On the undriven side of a servo joint, the link needs a block that turns freely and plugs into the kit. It fills a 20 × 20 × 10 mm place. Datum: its centre, with z along the joint's axis and negative toward the servo.

The servo offers a hollow boss, 9.0 mm at its root (z −10) and 8.9 mm at its end (z −5.2). A 5.0 mm hole in that end opens into a well at z −7.5. From inside the well a 2.2 × 6.5 mm screw with a 0.5 mm washer, 6 mm across, must hold the block with slight end play. Beyond 7.1 mm radius, screw posts rise to z −7.2.

The link meets the face at y 10, with a 7.05 mm square stud, 5.5 long, at x 5 and a socket for such a stud at x −5. Studs may also enter the outer face on a 10 mm grid. Pulling the link off gives about 40 N sideways. 60,000 a year.

Half of this piece is a building block and half is a bearing, moulded together in ABS.

For the block half, all four cells open to the outer face, as the servo covers the inner one. They grip at 7.00 mm. Each also has a 7.1 mm window in one edge, and the face at y 10 carries a stud at x −5 beside its window at x 5. Four slides form the edges.

For the bearing half, a skirt with a 9.15 mm bore reaches 2.8 mm over the servo's boss and takes the sideways pull close to the block. It is 12 mm outside, well within the screw posts.

A 4.8 mm spigot passes the 5.0 mm hole and ends at z −7.7, 0.2 mm beyond its rim, so the washer clamps on the spigot and the block stays free. The screw enters 6 mm, into a pilot hole 6.6 mm deep. To hold it, the spigot continues inside the block up to z −0.6, just short of where a plugged stud ends.

CAD program (build123d, mm):

```python
"""Idler block."""

import math
from functools import cache
from build123d import *

P = 10  # connector pitch
HALF = P / 2
WALL = 1.5
EDGE = 0.4  # radius on a block's edges
SOCKET = P - 2 * WALL
SOCKET_MOUTH, WINDOW_DEPTH = 7.1, 1.6
SOCKET_DEPTH = HALF + SOCKET_MOUTH / 2  # a cell's floor lies flush with the window in its side
GROOVE_W, GROOVE_D, GROOVE_PITCH = 1.2, 0.8, 2.4
STUD_TIGHT = 0.05  # studs and sockets are precision moulded
STUD, STUD_H, STUD_BORE, STUD_LAND = SOCKET + STUD_TIGHT, 5.5, 3, 3.2
LEAD_IN = 0.3
DRAFT = 0.52  # degrees
IDLER_BOSS, SKIRT_H, SPIGOT, SPIGOT_END = 9, 3, 4.8, -17.3
PILOT = {1.4: 1.15, 1.7: 1.4, 2.2: 1.8}  # mouths of the holes for screws that form their own thread
X, Y, Z = Vector(1, 0, 0), Vector(0, 1, 0), Vector(0, 0, 1)
ADD, CUT, APART = Mode.ADD, Mode.SUBTRACT, Mode.PRIVATE
PINWHEEL = ((-HALF, HALF, -X, -Y), (HALF, HALF, Y, -X), (HALF, -HALF, X, Y), (-HALF, -HALF, -Y, X))  # cell, its open edge, its inner side


def about(size, middle=0):
    return middle - size / 2, middle + size / 2


def brick(xs, ys, zs, mode=ADD, spots=((0, 0),)):
    """A box between two limits on each axis, repeated at each spot."""
    with Locations(*spots), Locations(tuple(sum(pair) / 2 for pair in (xs, ys, zs))):
        Box(*(abs(b - a) for a, b in (xs, ys, zs)), mode=mode)


def pull(sketch, zs, mode=ADD, draft=0):
    """Extrudes a plan from the first height to the second, narrowing by the draft."""
    if zs[1] > zs[0] or not draft:
        return extrude(Pos(0, 0, zs[0]) * sketch, zs[1] - zs[0], dir=Z, taper=draft, mode=mode)
    upward = extrude(Pos(0, 0, -zs[0]) * sketch, zs[0] - zs[1], dir=Z, taper=draft, mode=APART)
    return mirror(upward, Plane.XY, mode=mode)


def post(d, zs, spots=((0, 0),), mode=ADD, draft=0):
    """Round bosses or holes along z, of diameter d at the first height."""
    with BuildSketch(mode=APART) as plan:
        with Locations(*spots):
            Circle(d / 2)
    return pull(plan.sketch, zs, mode, draft)


def pad(xs, ys, zs, r=0, mode=ADD, draft=0, spots=((0, 0),)):
    """Rectangular pads or pockets along z, of that size at the first height."""
    with BuildSketch(mode=APART) as plan:
        with Locations(*spots), Locations((sum(xs) / 2, sum(ys) / 2)):
            Rectangle(abs(xs[1] - xs[0]), abs(ys[1] - ys[0]))
        if r:
            fillet(plan.vertices(), r)
    return pull(plan.sketch, zs, mode, draft)


def lead_in(d, z, way, spots=((0, 0),)):
    """Chamfers the mouth of a bore at height z; the bore runs that way from it."""
    post(d + 2 * LEAD_IN, (z, z + way * LEAD_IN), spots, CUT, 45)


@cache
def socket_core(turns, depth, ease):
    """The room of a socket along z, with three grooves in the sides at these angles. A cell narrows to its size; a window in a wall has no draft, and passes the stud on to the cell behind it, which grips."""
    size, draft = SOCKET_MOUTH + ease, 0 if depth < STUD_H else DRAFT
    with BuildPart(mode=APART) as core:
        pad(about(size), about(size), (0, depth), draft=draft)
        brick(about(SOCKET + ease), about(SOCKET + ease), (0, depth))
        for turn in turns:
            with BuildSketch():
                with Locations(Rot(0, 0, turn) * Pos(size / 2, 0)), GridLocations(1, GROOVE_PITCH, 1, 3):
                    Rectangle(2 * GROOVE_D, GROOVE_W)
            extrude(amount=depth, taper=draft)
    return core.part.solid()


def socket(at, out, grooved=(), depth=SOCKET_DEPTH, ease=0):
    """The room of a square socket in the face at a point, grooved in the sides named."""
    plane = Plane(origin=at, x_dir=grooved[0] if grooved else Y if out.X else X, z_dir=-out)
    return plane.location * socket_core(tuple(round(math.degrees(math.atan2(side.dot(plane.y_dir), side.dot(plane.x_dir)))) for side in grooved), depth, ease)


@cache
def stud_peg(length):
    with BuildPart(mode=APART) as peg:
        root = STUD + 2 * (length - STUD_LAND) * math.tan(math.radians(DRAFT))
        pad(about(root), about(root), (0, length - STUD_LAND), draft=DRAFT)
        extrude(peg.faces().sort_by(Axis.Z)[-1], STUD_LAND)
        chamfer(peg.edges().group_by(Axis.Z)[-1], LEAD_IN)
        pad(about(STUD_BORE), about(STUD_BORE), (length, 0), mode=CUT, draft=DRAFT)
    return peg.part.solid()


def stud(at, out, length=STUD_H):
    """A hollow square stud on the face at a point: a drafted root, a straight land that grips, and a lead-in."""
    return Plane(origin=at, x_dir=Y if out.X else X, z_dir=out).location * stud_peg(length)


def edge_windows():
    return {tuple(out): [socket(Vector(x, y, 0) + out * HALF, out, (inner,), WINDOW_DEPTH)] for x, y, out, inner in PINWHEEL}


@cache
def half_body(one_side=False):
    """20 x 20 x 10: each of four cells opens to one large face and to one edge."""
    with BuildPart(mode=APART) as body:
        Box(2 * P, 2 * P, P)
        fillet(body.edges(), EDGE)
        faces = [Z if one_side or x * y < 0 else -Z for x, y, *_ in PINWHEEL]
        add([socket(Vector(x, y, 0) + face * HALF, face, (-out, inner)) for face, (x, y, out, inner) in zip(faces, PINWHEEL)], mode=CUT)
        add(sum(edge_windows().values(), []), mode=CUT)
    return body.part


def edge_stud(way=1):
    return stud((-HALF * way, P * way, 0), Y * way)


skirt, spigot_end = (-HALF, -HALF - SKIRT_H), -2.5 * P - SPIGOT_END
with BuildPart() as block:
    add([half_body(True), edge_stud()])
    post(IDLER_BOSS + 3, skirt)
    post(IDLER_BOSS + 0.15, skirt, mode=CUT)
    lead_in(IDLER_BOSS + 0.15, skirt[1], 1)
    post(SPIGOT, (spigot_end, -HALF + 4.4))
    post(PILOT[2.2], (spigot_end, spigot_end + 6.6), mode=CUT, draft=DRAFT)

result = block.part
```
